- Finger nut on top of a pepper mill. It holds the top on, sets the grind, and comes off by hand for filling.
- Heights are from its seat, the steel face of a driver: a hexagon 11 across flats with a 5.1 hole.
- Shaft: M5 × 0.8, tip chamfered 0.7. It stands 5.1 above the seat at the coarsest setting and 7.5 at the finest, and must never bottom.
- The seat lies in a dish whose rim is 5 higher and 56 across; fingers must grip above that rim.
- Room above the seat: 14.5.
- Pull up to 100 N from grinding; a spring keeps 4 to 6 N on the seat.
- Should look like polished metal. Oily fingers, damp, food nearby.
- 60,000 a year.

C260 brass has no added lead, stands damp and takes bright chrome, so the nut is turned from bar, tapped, ribbed and plated.

The blind hole is tapped 11 mm deep and drilled to 12.3. At the finest setting the shaft still has 3.5 mm of thread ahead of it. At the coarsest, 4.4 mm is engaged after the tip's chamfer, which is more than five threads.

The neck is 8.8 mm across, so it sits wholly on the steel hexagon. After its edge chamfer the seat has about 32 mm², and 100 N gives 3 MPa.

The grip is a rounded bead 15 mm across, from 9.4 to 13.6 mm above the seat. That puts its lower edge 4.4 mm over the dish's rim, where fingers can get at it, and 48 grooves help oily ones. A low crown closes the top at 14.5 mm and leaves 0.9 mm of metal over the drill's point.

The part in FreeCAD (millimetres):

```python
"""Nut."""

import math
import FreeCAD as App
import Part
from FreeCAD import Vector

HEIGHT = 170
COLLAR_Z = 124
COLLAR_H = 11
TOP_GAP, TOP_H = 0.5, 25
DISH_DEPTH = 8
PAD_H = 3
TOP_Z = COLLAR_Z + COLLAR_H + TOP_GAP
PAD_Z = TOP_H - DISH_DEPTH + PAD_H
NUT_Z = TOP_Z + PAD_Z
NUT_H, NUT_D, NUT_NECK_D, NUT_CHAMFER = HEIGHT - NUT_Z, 15, 8.8, 0.3
COVE_R, COVE_H, BEAD_R, BEAD_H, CROWN_H = 3.4, 3, 2.5, 4.2, 0.9
RIBS, RIB_MODULE = 48, 0.3
THREAD_D, PITCH, TAP_DEPTH, DRILL_DEPTH = 5, 0.8, 11, 12.3  # M5
BEAD_Z = NUT_H - CROWN_H - BEAD_H / 2
BEAD_EDGE = NUT_D / 2 - BEAD_R + math.sqrt(BEAD_R ** 2 - (BEAD_H / 2) ** 2)
CROWN_R = (BEAD_EDGE ** 2 + CROWN_H ** 2) / (2 * CROWN_H)
Z_AXIS = Vector(0, 0, 1)


def arc(start, end, radius):
    """Minor arc in the XZ plane, bulging to the right of the way from start to end."""
    chord = end - start
    sagitta = radius - math.sqrt(radius ** 2 - (chord.Length / 2) ** 2)
    side = Vector(chord.z, 0, -chord.x).normalize()
    return Part.Arc(start, (start + end) * 0.5 + side * sagitta, end).toShape()


neck, core, rib_depth = NUT_NECK_D / 2, (THREAD_D - PITCH) / 2, 2.25 * RIB_MODULE
bead_low = Vector(BEAD_EDGE, 0, BEAD_Z - BEAD_H / 2)
bead_high = Vector(BEAD_EDGE, 0, BEAD_Z + BEAD_H / 2)
top = Vector(0, 0, NUT_H)
neck_top = Vector(neck, 0, bead_low.z - COVE_H)
outline = Part.makePolygon([
    top,
    Vector(0, 0, DRILL_DEPTH + 0.6 * core),
    Vector(core, 0, DRILL_DEPTH),
    Vector(core, 0, TAP_DEPTH),
    Vector(THREAD_D / 2, 0, TAP_DEPTH),
    Vector(THREAD_D / 2, 0, 0),
    Vector(neck - NUT_CHAMFER, 0, 0),
    Vector(neck, 0, NUT_CHAMFER),
    neck_top,
])
profile = Part.Wire(outline.Edges + [
    arc(bead_low, neck_top, COVE_R),
    arc(bead_low, bead_high, BEAD_R),
    arc(bead_high, top, CROWN_R),
])
nut = Part.Face(profile).revolve(Vector(0, 0, 0), Z_AXIS, 360)

# Grooves between the ribs of the grip
outer, inner = NUT_D / 2 + 0.1, NUT_D / 2 - rib_depth
outer_w = 2.5 * RIB_MODULE / 2
inner_w = outer_w - (outer - inner) / math.tan(math.radians(70))
groove = Part.Face(Part.makePolygon([
    Vector(inner, -inner_w, 0),
    Vector(outer, -outer_w, 0),
    Vector(outer, outer_w, 0),
    Vector(inner, inner_w, 0),
    Vector(inner, -inner_w, 0),
])).extrude(Vector(0, 0, NUT_H))
grooves = [
    groove.rotated(Vector(0, 0, 0), Z_AXIS, (i + 0.5) * 360 / RIBS)
    for i in range(RIBS)
]
nut = nut.cut(Part.makeCompound(grooves))

result = nut
Part.show(result)
```
